A stick in the back of a folding chair that also holds the chair open: its lower end stands on a rear leg.

- Measure from the axis of the 6 mm back hinge rod.
- Top rod, 6 mm: 750 mm up the centreline.
- Rear leg: its flat upper face crosses the prop's centreline 38.6 mm below the hinge, 18.5° off square. The prop reaches further down on the sitter's side. The leg is 25 mm wide, with 21 mm of flat.
- Along the top rod there are 28 mm for each stick. The rod is curved and the sticks fan out downwards, so at their top ends, on the sitter's side, the room narrows to just under 26 mm.
- The end pushes on the leg with about 1,400 N under a sitter, and about 2,000 N in a single overload.
- The prop lifts off the leg whenever the chair folds, and then tilts a few degrees on both rods, more on the top one.
- Rain and salt air; 400 needed a year.

The job is a strut that can leave its seat, so the end is a plain sawn face with nothing to engage. One 18.5° cut, crossing the centreline 38.6 mm below the hinge hole, lies flat on the leg.

Acacia with the grain along the stick takes the push nearly end-on. At 2,000 N the hinge rod bears on the hole with 2,000 / (6 × 25) = 13 MPa, which the wood carries along its grain.

The section is 25 × 38 mm. The thickness matches the width of the leg beneath and fits between the neighbours at the top, with under 1 mm to spare where the room is narrowest. The long edges are rounded to 2 mm; the cut end stays 25 mm wide and covers the leg's 21 mm of flat.

Holes of 9 mm at the hinge and 10 mm at the top give the slack for tilting. The prop is sawn, drilled and oiled. The cut is the dimension to watch, because its distance from the hole sets how far the chair opens.

CAD program (FreeCAD, mm):

```python
"""Back prop. The hinge hole is at the origin, the top end towards +X, the sitter's side towards +Z."""

from math import cos, radians, sin, tan
import FreeCAD as App
import Part
from FreeCAD import Vector

DEPTH = 38
THICK = 25
EASE = 2                    # radius of the long edges
END = 20                    # hole to a square end
BACK_SPAN = 750             # hole to hole
LINK_SPAN = 105             # of the links, from the back hinge rod to the seat's hinge rod
HOLE = 9                    # a slack fit, in which a stick can sit askew on its curved rod
TOP_HOLE = 10               # for the top rod, which curves more tightly
BACK_ANGLE = 17.5           # of back, seat and links, in side view, each to the axis above the seat that the sticks fan round
SEAT_ANGLE = 54
LINK_ANGLE = 22
SLANT = 90 - BACK_ANGLE - SEAT_ANGLE        # the slanted end lies flat on the rear leg
PROP_TAIL = (LINK_SPAN * sin(radians(SEAT_ANGLE - LINK_ANGLE)) - DEPTH / 2) / cos(radians(SLANT))

run = DEPTH * tan(radians(SLANT))

stick = Part.makeBox(
    run + PROP_TAIL + BACK_SPAN + END, THICK, DEPTH,
    Vector(-PROP_TAIL - run, -THICK / 2, -DEPTH / 2),
)
long_edges = [e for e in stick.Edges if e.BoundBox.XLength > 1]
stick = stick.makeFillet(EASE, long_edges)

slanted_end = Part.Face(Part.makePolygon([
    Vector(-PROP_TAIL - 2 * run, -THICK, 2 * DEPTH),
    Vector(-PROP_TAIL + 2 * run, -THICK, -2 * DEPTH),
    Vector(-PROP_TAIL - 2 * run, -THICK, -2 * DEPTH),
    Vector(-PROP_TAIL - 2 * run, -THICK, 2 * DEPTH),
])).extrude(Vector(0, 2 * THICK, 0))

holes = [
    Part.makeCylinder(diameter / 2, 2 * THICK, Vector(x, -THICK, 0), Vector(0, 1, 0))
    for x, diameter in [(0, HOLE), (BACK_SPAN, TOP_HOLE)]
]

result = stick.cut(slanted_end).cut(holes)
Part.show(result)
```
